A delta robot's upper arm turns on a reducer and moves two rods through ball studs at its elbow. It starts and stops with every pick, so it must be light.

The datum is the shoulder axis and the reducer's output face.
- Reducer: 40 mm pilot bore; a 63 mm circle with twelve places, eleven M8 threads and one 8 mm dowel standing 10 mm proud.
- Elbow: 620 mm out. Two balls 204 mm apart, parallel to the shoulder axis, their midpoint 36 mm from the face. Each stud's hexagon, 18 mm across flats, seats 52 mm from its ball. Shank 12 × 46, M12 × 1.25 on its last 18 mm, 30 kN preload, locked by an M3 screw 7 mm in.
- Within 300 mm of the axis, fixed walls stand 41 mm from the balls' midpoint on the reducer's side and 42 mm on the other. Two 7 mm cables in clips 14 mm high must pass there too.
- An 8 mm zeroing pin enters from the reducer's side, 100 mm from the axis and 25° above the line to the elbow.
- Loads: 600 N m; 1,200 N per rod. At the end stops, buffers press on the arm's upper edge 224 mm out with 7.7 kN, or on its lower edge 68 mm out with 16 kN, and up to 1,000 N m then goes through the reducer.
- 360 a year.

The studs choose the material. 30 kN on the 148 mm² under a hexagon is 203 MPa, and a rod's 1,200 N × 52 mm brings its corners to about 335, so 6061 would yield. 7075-T6 is stronger, though less so in plate this thick; the seat is still to be tested.

The arm is milled from thick plate to a width of 72 mm. It is 96 mm deep at the hub and narrows along two arches to a 30 mm elbow barrel, 100 mm long to suit the studs. Triangular pockets from one side leave a 10 mm floor and 5 mm ribs, so the plain side can bolt flat to the reducer.

At the hub, 600 N m / 0.0315 m is 19 kN, or 1.7 kN for each of eleven screws, which friction carries. An end stop's 1,000 N m makes that 2.9 kN, still under the 3.75 kN that a class 12.9 screw holds with 25 kN of preload at a friction of 0.15. But the lower buffer's 16 kN passes through this joint too, about 1.5 kN a screw, and can bring the worst to over 4 kN. The arm may then slip by the few hundredths of a millimetre that spigot and dowel leave it, so it must be zeroed again after it has hit that stop. The upper buffer meets the arm at a rib's end, the lower one where there is no pocket. A spigot centres the arm. The dowel enters a radial slot, so it only sets the angle.

With 6 mm free on the pocket side, the clips can't stand on the surface there. A way 14 mm deep is sunk in the pocket side to take them.

The part in build123d (millimetres):

```python
"""Upper arm. x from shoulder to elbow, y up; the pockets open toward +z, the plain side bolts to the reducer.
The origin lies on the shoulder axis, in the middle of the arm's width; the reducer's output face is at z = -36."""

import functools
import math
from build123d import *

ARM_L = 620
PITCH = {2.5: 0.45, 3: 0.5, 4: 0.7, 5: 0.8, 6: 1, 8: 1.25, 10: 1.5, 12: 1.75, 16: 2}
CORE = {3: 2.5, 4: 3.3, 5: 4.2, 6: 5, 8: 6.8, 10: 8.5, 12: 10.2, 16: 14}
CLEAR = {4: 4.5, 5: 5.5, 6: 6.6, 8: 9, 10: 11, 12: 13.5}
POINT = 118
LEAD_IN = 0.5
SLIP = 0.04  # a pilot under its H7 seat
DOWEL_ROOM = 2  # under a dowel's end
DOWEL_D, DOWEL_L = 8, 20
DOWEL_SLOT_L, DOWEL_SLOT_W = 10, DOWEL_D + 0.02  # a dowel that only clocks its piece slides into a slot, 8 F7, which points at the spigot
DOWEL_DEPTH = DOWEL_L / 2 + DOWEL_ROOM
ZERO_PIN = (100, 25)  # radius, and angle over the arm's chord: an 8 pin from the reducer's side holds the arm still to zero its encoder
ARM_W, ARM_HUB_R = 72, 48
ARM_BACK_R, ARM_BELLY_R = 1000, 1550
BAR_D, BAR_L, BAR_BLEND = 30, 100, 6.35
ARM_RIB, ARM_FLOOR, POCKET_R = 5, 10, 6.5
RIB_NODES = (100, 165, 228, 295, 358, 422, 467, 515, 552, 588)  # on back and belly in turn
POSTS, POST_W = (RIB_NODES[1], RIB_NODES[3]), 12  # upright ribs under the cable clips
TIP_POCKET = (596, 6, 25, 14, 77)  # place, length, width, slant
HUB_RECESS_D, HUB_FLANGE_T = 79, 20
HUB_BOLTS, HUB_PLACES, HUB_SPIGOT_D, HUB_SPIGOT_L = 63, 12, 40, 4  # ISO 9409-1-63 circle and pilot; one dowel and eleven M8
WAY = [(-60, -60), (28, -60), (28, -14), (80, -14), (150, 16), (360, 16), (360, 56), (50, 56), (50, 80), (-60, 80)]
WAY_DEPTH, WAY_R = 14, 10
POST_CLIP = 25
SIDE_CLIP = (RIB_NODES[5], 6, -30)
CLIP_THREAD_L = 11.5
STUD_THREAD = 12
STUD_CORE = 10.8
STUD_L = 46
STUD_TAPPED = STUD_L + 2
STUD_LOCK = 3
STUD_LOCK_AT = 7
UP = (Align.CENTER, Align.CENTER, Align.MIN)
DOWN = (Align.CENTER, Align.CENTER, Align.MAX)
FLIP = Rot(180, 0, 0)


def polar(radius, angle):
    return radius * math.cos(math.radians(angle)), radius * math.sin(math.radians(angle))


def circle_of(diameter, count, start=0):
    return [polar(diameter / 2, start + 360 * k / count) for k in range(count)]


HUB_DOWEL, *HUB_SCREWS = circle_of(HUB_BOLTS, HUB_PLACES)


def facing(point, normal):
    """A place on a face: z looks out of the metal."""
    return Plane(origin=point, z_dir=normal).location


def point_length(d):
    return d / 2 / math.tan(math.radians(POINT / 2))


def turned(*corners):
    """A solid of revolution about z through (radius, z) corners."""
    with BuildPart() as solid:
        with BuildSketch(Plane.XZ):
            Polygon(*corners, align=None)
        revolve(axis=Axis.Z)
    return solid.part


def rounded_outline(corners):
    """A face through (x, y, radius) corners."""
    with BuildSketch() as outline:
        Polygon(*[c[:2] for c in corners], align=None)
        for x, y, radius in corners:
            if radius:
                fillet(outline.vertices().sort_by_distance((x, y, 0))[0], radius)
    return outline.sketch


@functools.cache
def drilled(d, depth):
    return turned((0, 0), (d / 2, 0), (d / 2, -depth), (0, -depth - point_length(d)))


def core_depth(d, depth):
    return depth + 3 * PITCH[d]


@functools.cache
def tapped(d, depth):
    """A blind thread, drilled three pitches deeper."""
    core, deep = CORE[d], core_depth(d, depth)
    return turned((0, 0), (d / 2, 0), (d / 2, -depth), (core / 2, -depth), (core / 2, -deep), (0, -deep - point_length(core)))


@functools.cache
def register(d, depth):
    """A flat-bottomed seat with its lead-in."""
    return turned((0, 0), (d / 2 + LEAD_IN, 0), (d / 2, -LEAD_IN), (d / 2, -depth), (0, -depth))


@functools.cache
def dowel_slot():
    """A slip fit on a dowel across y, and free along x; with its lead-in."""
    with BuildPart() as slot:
        with BuildSketch(-Plane.XY):
            SlotOverall(DOWEL_SLOT_L, DOWEL_SLOT_W)
        extrude(amount=DOWEL_DEPTH)
        with BuildSketch(-Plane.XY):
            SlotOverall(DOWEL_SLOT_L + 2 * LEAD_IN, DOWEL_SLOT_W + 2 * LEAD_IN)
        extrude(amount=LEAD_IN, taper=45)
    return slot.part


@functools.cache
def stud_seat():
    """Reamed 26 deep, and tapped from there on; the cores of a pair meet."""
    with BuildPart() as seat:
        add(register(STUD_THREAD, STUD_TAPPED))
        Cylinder(STUD_CORE / 2, BAR_L / 2, align=DOWN)
    return seat.part


def arch_centre(to_hub, to_tip):
    x = (to_hub**2 - to_tip**2 + ARM_L**2) / (2 * ARM_L)
    return Vector(x, -math.sqrt(to_hub**2 - x**2))


BACK_CENTRE = arch_centre(ARM_BACK_R - ARM_HUB_R, ARM_BACK_R - BAR_D / 2)
BELLY_CENTRE = arch_centre(ARM_BELLY_R + ARM_HUB_R, ARM_BELLY_R + BAR_D / 2)


def on_arch(centre, radius, x):
    return Vector(x, centre.Y + math.sqrt(radius**2 - (x - centre.X) ** 2))


def arm_outline():
    """Two arches, each tangent to the hub and to the elbow barrel."""
    hub, tip = Vector(0, 0), Vector(ARM_L, 0)
    back = [BACK_CENTRE + (c - BACK_CENTRE).normalized() * ARM_BACK_R for c in (hub, tip)]
    belly = [BELLY_CENTRE + (c - BELLY_CENTRE).normalized() * ARM_BELLY_R for c in (hub, tip)]
    with BuildSketch() as outline:
        with BuildLine():
            ThreePointArc(back[0], (-ARM_HUB_R, 0), belly[0])
            RadiusArc(*belly, ARM_BELLY_R)
            ThreePointArc(belly[1], (ARM_L + BAR_D / 2, 0), back[1])
            RadiusArc(*back, ARM_BACK_R)
        make_face()
    return outline.sketch


def arm_pockets():
    """Triangles between the ribs of the truss, and one slot near the tip."""
    arches = [(BACK_CENTRE, ARM_BACK_R - ARM_RIB / 2), (BELLY_CENTRE, ARM_BELLY_R + ARM_RIB / 2)]
    nodes = [on_arch(*arches[k % 2], x) for k, x in enumerate(RIB_NODES)]
    with BuildSketch() as pockets:
        for k in range(len(nodes) - 2):
            with BuildSketch() as bay:
                with BuildLine():
                    Polyline(*nodes[k:k + 3])
                    RadiusArc(nodes[k], nodes[k + 2], arches[k % 2][1])
                make_face()
                offset(amount=-ARM_RIB / 2, kind=Kind.INTERSECTION)
                if RIB_NODES[k + 1] in POSTS:
                    with Locations((RIB_NODES[k + 1], 0)):
                        Rectangle(POST_W, ARM_L, mode=Mode.SUBTRACT)
                fillet(bay.vertices(), POCKET_R)
        with Locations(TIP_POCKET[:2]):
            SlotOverall(*TIP_POCKET[2:4], rotation=TIP_POCKET[4])
    return pockets.sketch


def way_outline():
    return rounded_outline([(x, y, WAY_R) for x, y in WAY])


def clip_places():
    """Each cable clip's screw on the arm: z out of the face, x toward the cables."""
    x, y, slant = SIDE_CLIP
    return [Pos(post, POST_CLIP, ARM_W / 2 - WAY_DEPTH) * Rot(0, 0, 90) for post in POSTS] + [Pos(x, y, ARM_W / 2) * Rot(0, 0, slant)]


@functools.cache
def round_barrel():
    """What is milled off a side: all but the barrel and its blend. z = 0 is the side."""
    barrel, far, high = BAR_D / 2, ARM_L + 2 * ARM_HUB_R, (BAR_L - ARM_W) / 2
    with BuildPart() as waste:
        with BuildSketch(Plane.XZ):
            add(rounded_outline([(barrel, 0, BAR_BLEND), (far, 0, 0), (far, high, 0), (barrel, high, 0)]))
        revolve(axis=Axis.Z)
    return waste.part


HUB_SLOT = Pos(*HUB_DOWEL, -ARM_W / 2) * FLIP  # it points at the spigot

with BuildPart() as arm:
    extrude(arm_outline(), amount=BAR_L / 2, both=True)
    for side in (-1, 1):
        with Locations(Plane((ARM_L, 0, side * ARM_W / 2), (-1, 0, 0), (0, 0, side))):
            add(round_barrel(), mode=Mode.SUBTRACT)
    with BuildSketch(Plane.XY.offset(BAR_L / 2)):
        add(arm_pockets())
    extrude(amount=ARM_FLOOR - (ARM_W + BAR_L) / 2, mode=Mode.SUBTRACT)
    with BuildSketch(Plane.XY.offset(ARM_W / 2)):
        add(way_outline())
    extrude(amount=-WAY_DEPTH, mode=Mode.SUBTRACT)
    with Locations((0, 0, ARM_W / 2)):
        Cylinder(HUB_RECESS_D / 2, ARM_W - HUB_FLANGE_T, align=DOWN, mode=Mode.SUBTRACT)
    with Locations(*HUB_SCREWS):
        Cylinder(CLEAR[8] / 2, ARM_W, mode=Mode.SUBTRACT)
    with Locations(Pos(0, 0, -ARM_W / 2) * FLIP):
        spigot = (HUB_SPIGOT_D - SLIP) / 2
        add(turned((0, 0), (spigot, 0), (spigot, HUB_SPIGOT_L - LEAD_IN), (spigot - LEAD_IN, HUB_SPIGOT_L), (0, HUB_SPIGOT_L)))
    with Locations(HUB_SLOT):
        add(dowel_slot(), mode=Mode.SUBTRACT)
    with Locations(Pos(*polar(*ZERO_PIN), -ARM_W / 2) * FLIP):
        add(drilled(DOWEL_D, DOWEL_DEPTH), mode=Mode.SUBTRACT)
    for side in (-1, 1):
        with Locations(facing((ARM_L, 0, side * BAR_L / 2), (0, 0, side))):
            add(stud_seat(), mode=Mode.SUBTRACT)
        with Locations(facing((ARM_L, 0, side * (BAR_L / 2 - STUD_LOCK_AT)), (0, 1, 0))):
            Cylinder(STUD_LOCK / 2, BAR_D, align=UP, mode=Mode.SUBTRACT)
    with Locations(*clip_places()):
        add(tapped(4, CLIP_THREAD_L), mode=Mode.SUBTRACT)

result = arm.part
```
